A servo motor, standing upright on a robot's turning body, drives the waist through this pinion. Measured along the shaft from the motor's mounting face, the 42 mm shaft has a shoulder at 8 mm and ends at 113 mm with an M12 thread in its end and a 12 x 8 x 80 key, while the mating gear, with 112 spur teeth of module 2.5 and 20° on an axis 175 mm away, lies between 85 and 113 mm. Motor and pinion go in together through a 90 mm opening; the motor's torque reaches 65 N m at peak and reverses at every swing, grease surrounds the teeth, and we need 120 a year.

The centre distance leaves 28 teeth for the pinion, 75 mm over the tips, which passes the 90 mm opening. The gear sits at the far end of the shaft, so the teeth do too: 32 mm wide, 2 mm past the gear on each side. A plain hub reaches back to the motor's shoulder.

The hub is 58 mm across. That's less than the teeth's root circle of 63.7 mm, so the hob runs out over it freely.

The whole is 107 mm long and stands 2 mm past the shaft's end. A washer under an M12 screw can therefore pull it against the shoulder. The key takes 65 / 0.021 = 3.1 kN, a light load over its length.

I use 42CrMo4 at 30 HRC, turned from heat-treated bar, broached and ground in the bore. The teeth are hobbed last on that bore, and no later heat treatment distorts them.

The part in build123d (millimetres):

```python
"""Waist pinion. z = 0 is its toothed end, 115 mm from the motor's mounting face; z runs toward the motor."""

import math
from collections import namedtuple
from functools import cache
from build123d import *

MAIN_RING = 120
Motor = namedtuple("Motor", "flange plate pilot pcd screw length shaft shaft_l collar key end_screw ring")
MAIN_MOTOR = Motor(180, 18, 114.3, 200, 12, 330, 42, 113, 8, (12, 8, 80), 12, MAIN_RING)
MODULE = 2.5
PINION_TEETH = 28
BACKLASH = 0.1
PINION_L, PINION_W, PINION_HUB = 107, 32, 58


def polar(r, angle):
    return r * math.cos(math.radians(angle)), r * math.sin(math.radians(angle))


def half_section(profile):
    return Face(Wire.make_polygon([(r, 0, z) for r, z in profile]))


def outline(points, plane=Plane.XY):
    """A flat shape from (x, y, corner radius) points."""
    spots, ends = [Vector(p[0], p[1]) for p in points], []
    for k, p in enumerate(spots):
        a, b, r = (spots[k - 1] - p).normalized(), (spots[(k + 1) % len(spots)] - p).normalized(), points[k][2]
        half = math.radians(a.get_angle(b)) / 2
        ends.append((p + a * (r / math.tan(half)), p + (a + b).normalized() * (r / math.sin(half) - r), p + b * (r / math.tan(half))))
    edges = []
    for k, arc in enumerate(ends):
        if (arc[0] - ends[k - 1][2]).length > 1e-6:
            edges.append(Edge.make_line(ends[k - 1][2], arc[0]))
        if points[k][2]:
            edges.append(Edge.make_three_point_arc(*arc))
    shape = Face(Wire(edges))
    return plane * (shape if shape.normal_at().Z > 0 else -shape)


def oblong(x0, x1, y0, y1, r, plane=Plane.XY):
    return outline([(x0, y0, r), (x1, y0, r), (x1, y1, r), (x0, y1, r)], plane)


PINION_TIP = MODULE * (PINION_TEETH + 2) / 2
PINION = [(MAIN_MOTOR.shaft / 2, 0), (PINION_TIP, 0), (PINION_TIP, PINION_W), (PINION_HUB / 2, PINION_W), (PINION_HUB / 2, PINION_L), (MAIN_MOTOR.shaft / 2 + 1, PINION_L), (MAIN_MOTOR.shaft / 2, PINION_L - 1)]
KEYWAY_TO = MAIN_MOTOR.shaft / 2 + 3.3  # DIN 6885, 12 x 8


def gear_outline(teeth):
    """Involute spur teeth, 20 degrees; a gap is centred on +x."""
    pitch = MODULE * teeth / 2
    base, tip, root = pitch * math.cos(math.radians(20)), pitch + MODULE, pitch - 1.25 * MODULE
    roll = lambda r: math.degrees(math.tan(a := math.acos(min(base / r, 1))) - a)
    half = lambda r: math.degrees((math.pi * MODULE / 2 - BACKLASH) / (2 * pitch)) + roll(pitch) - roll(r)
    foot = max(base, root + 0.25 * MODULE)
    edges = []
    for k in range(teeth):
        middle = 360 * (k + 0.5) / teeth
        sides = [[polar(r, middle + way * half(r)) for r in (foot, (foot + tip) / 2, tip)] for way in (-1, 1)]
        low = [polar(root, middle + way * (half(foot) + math.degrees(0.2 * MODULE / root))) for way in (-1, 1)]
        after = polar(root, middle + 360 / teeth - half(foot) - math.degrees(0.2 * MODULE / root))
        edges += [Edge.make_line(low[0], sides[0][0]), Edge.make_three_point_arc(*sides[0]), Edge.make_line(sides[0][2], sides[1][2]),
                  Edge.make_three_point_arc(*sides[1][::-1]), Edge.make_line(sides[1][0], low[1]), Edge.make_line(low[1], after)]
    return Face(Wire(edges))


@cache
def make_waist_pinion():
    with BuildPart() as pinion:
        revolve(half_section([(min(r, PINION_HUB / 2), z) for r, z in PINION if (r, z) != (PINION_TIP, PINION_W)]), Axis.Z)
        with BuildSketch():
            add(gear_outline(PINION_TEETH))
            Circle(PINION_HUB / 2 - 2, mode=Mode.SUBTRACT)
        extrude(amount=PINION_W)
        extrude(oblong(0, KEYWAY_TO, -MAIN_MOTOR.key[0] / 2, MAIN_MOTOR.key[0] / 2, 0), PINION_L, mode=Mode.SUBTRACT)
    return pinion.part


result = make_waist_pinion()
```
